- Job: sets the height of one foot of a 12 m machine bed above the floor. Heights below are from the floor.
- Below: a steel pad, 70 mm across, top at 12 mm.
- Through the middle: an M16 anchor whose end stands at 124 mm. Its lock nut, 19.6 mm high, bears on top of this part.
- Foot: a 10 mm plate tapped M30 × 1.5, underside nominally at 50 mm. It must be able to move 10 mm up or down.
- A 24 mm high M30 × 1.5 nut runs up under the foot and carries it.
- Room: the bed's side is 33 mm from the axis; gussets stand 45 mm away on the two adjoining sides.
- Load: 10 kN down from the foot, besides the anchor's clamping.
- Indoors, with coolant mist. It is turned with a spanner.
- 3,240 a year.

The anchor and the jack share one axis, so the screw is hollow: a 17 mm bore clears the M16 anchor.

It is 88 mm long, from the pad at 12 mm to 100 mm, which leaves the anchor 4.4 mm of thread above its nut. The M30 × 1.5 thread runs from 12 to 82 mm. With the nut under it, the foot can drop 14 mm before the nut meets the pad, and rise 22 mm before the thread ends.

A 4 mm relief, 27.6 mm across, lets the threading tool run out under the head. Only the anchor's clamping passes through it. The foot's 10 kN enters lower down, at the nut, and presses on the thread's core: π/4 × (28.2² − 17²) = 398 mm², so 25 MPa.

The head is a 36 mm hexagon, 14 mm high. Turning from hexagon bar leaves those flats ready-made. At 3,240 a year, free-cutting 11SMnPb30 keeps drilling and threading quick. Zinc plating resists the mist.

CAD program (FreeCAD, mm):

```python
"""Jack screw. Hollow, M30 x 1.5: the anchor passes through it."""

import math
import FreeCAD as App
import Part
from FreeCAD import Vector


def ring(circle, count, start=0.0):
    """Points spaced evenly on a bolt circle."""
    return [(circle / 2 * math.cos(a), circle / 2 * math.sin(a)) for a in (math.radians(start + 360 * k / count) for k in range(count))]


PAD_HEIGHT = 12
JACK_TOP = 100
JACK_HEAD = 14
JACK_FLATS = 36
JACK_THREAD = 30
JACK_NECK = 27.6
JACK_BORE = 17
JACK_RELIEF = 4


def hexagon(flats):
    return ring(flats / math.cos(math.radians(30)), 6)


def pad(points, z0, z1):
    """Extrudes an outline from z0 to z1."""
    corners = [Vector(x, y, z0) for x, y in points]
    return Part.Face(Part.makePolygon(corners + corners[:1])).extrude(Vector(0, 0, z1 - z0))


def spun(profile):
    """Revolves a half section (r, z) about the Z axis."""
    corners = [Vector(x, 0, z) for x, z in profile]
    return Part.Face(Part.makePolygon(corners + corners[:1])).revolve(Vector(0, 0, 0), Vector(0, 0, 1), 360)


neck, r = JACK_TOP - JACK_HEAD, JACK_THREAD / 2
piece = spun([(0, PAD_HEIGHT), (r - 1, PAD_HEIGHT), (r, PAD_HEIGHT + 1), (r, neck - JACK_RELIEF), (JACK_NECK / 2, neck - JACK_RELIEF), (JACK_NECK / 2, neck), (0, neck)])
piece = piece.fuse(pad(hexagon(JACK_FLATS), neck, JACK_TOP))
piece = piece.cut(Part.makeCylinder(JACK_BORE / 2, JACK_TOP))

result = piece.removeSplitter()
Part.show(result)
```
